We need a rear closure for a TV cabinet that also keeps the case square when someone drags it sideways. Quantity: 1,500 a year, for dry rooms.

Measure x from the cabinet's middle and z from the case's underside. The frame in front of it is 1,400 mm wide and 486 high. A lower rail covers z = 0 to 30 and an upper one z = 464 to 486. Upright 15 mm panels are centred at x = ±350.5 and ±692.5. Their edges are pre-drilled for 3 mm screws at z = 170 and 320; the rails are drilled at x = 0, ±280 and ±560, on their centre lines.

Equipment stands between the inner uprights, and its mains plugs, 50 mm across, must pass through to the wall from either half. Two 4 mm screws for wall straps pass into the upper rail at x = ±420. The piece may take up to 8 mm of depth, with no screw head standing proud.

A sheet fixed all round resists racking in its own plane, so it can be thin: 4 mm MDF, cut to 1,400 x 486 mm. That is half the depth allowed. It is drilled, countersunk and cut out in one setting on a router.

Eighteen screws hold it: five along each rail and two in each upright. Each 3 mm screw has a 3.4 mm hole and a countersink 6 mm wide and 1.3 deep, so the head lies flush and there is still board under it.

Two 60 mm holes at x = ±160, at half height, let a 50 mm plug through from either half of the equipment space. They lie well clear of the uprights and of every screw.

The strap screws only pass through, in 4.5 mm holes at x = ±420, z = 475. The upper rail takes their pull, since a thin board would tear.

CAD program (OpenSCAD, mm):

```openscad
// Back.

$fn = 96;

WIDTH = 1450;
HEIGHT = 660;
LEG_H = 152;
TOP_T = 22;
OVERHANG = 25;
PANEL_T = 15; // shelves; the same board for ends and partitions
BACK_T = 4;
LOWER_H = 30;
UPPER_H = 22;
CUPBOARD_W = 660;
STILE_W = 28;
SIDE_X = WIDTH / 2 - OVERHANG;
END_X = SIDE_X - PANEL_T / 2;
STILE_X = (CUPBOARD_W + STILE_W) / 2;
PARTITION_X = STILE_X + (STILE_W - PANEL_T) / 2;
TOP_Z = HEIGHT - TOP_T;
CASE_H = TOP_Z - LEG_H;
CABLE_D = 60; // cable holes that a mains plug passes
CABLE_X = 160;
STRAP_X = 420;
CASE_SCREW = [4, 40];
BACK_SCREW = [3, 20];
CLEAR = [[4, 4.5], [3.5, 3.9], [3, 3.4], [2.9, 3.4]];
BACK_SCREW_XS = [for (k = [-2:2]) k * 280];
BACK_SCREW_ZS = [140, 290]; // above the floor
SIDES = [1, -1];
eps = 0.01;

// Into both rear rails, the partitions and the ends, for a back whose lower edge is at z.
function back_screws(z) = concat(
    [for (x = BACK_SCREW_XS, h = [LOWER_H / 2, CASE_H - UPPER_H / 2]) [x, z + h]],
    [for (s = SIDES, x = [PARTITION_X, END_X], h = BACK_SCREW_ZS) [s * x, z + LOWER_H + h]]
);

// Places a tool on the rear face, with its z axis into the board.
module on_rear(x, z) {
    translate([x, BACK_T, z]) rotate([90, 0, 0]) children();
}

module hole(d) {
    translate([0, 0, -eps]) cylinder(d = d, h = BACK_T + 2 * eps);
}

// A through hole with a 90 degree countersink.
module csk_hole(d, csk_d) {
    hole(d);
    translate([0, 0, -eps]) cylinder(r1 = csk_d / 2 + eps, r2 = 0, h = csk_d / 2 + eps);
}

module back() {
    difference() {
        translate([-SIDE_X, 0, 0]) cube([2 * SIDE_X, BACK_T, CASE_H]);

        for (s = SIDES)
            on_rear(s * CABLE_X, CASE_H / 2) hole(CABLE_D);

        for (p = back_screws(0))
            on_rear(p[0], p[1]) csk_hole(lookup(BACK_SCREW[0], CLEAR), 2 * BACK_SCREW[0]);

        for (s = SIDES)
            on_rear(s * STRAP_X, CASE_H - UPPER_H / 2) hole(lookup(CASE_SCREW[0], CLEAR));
    }
}

back();
```
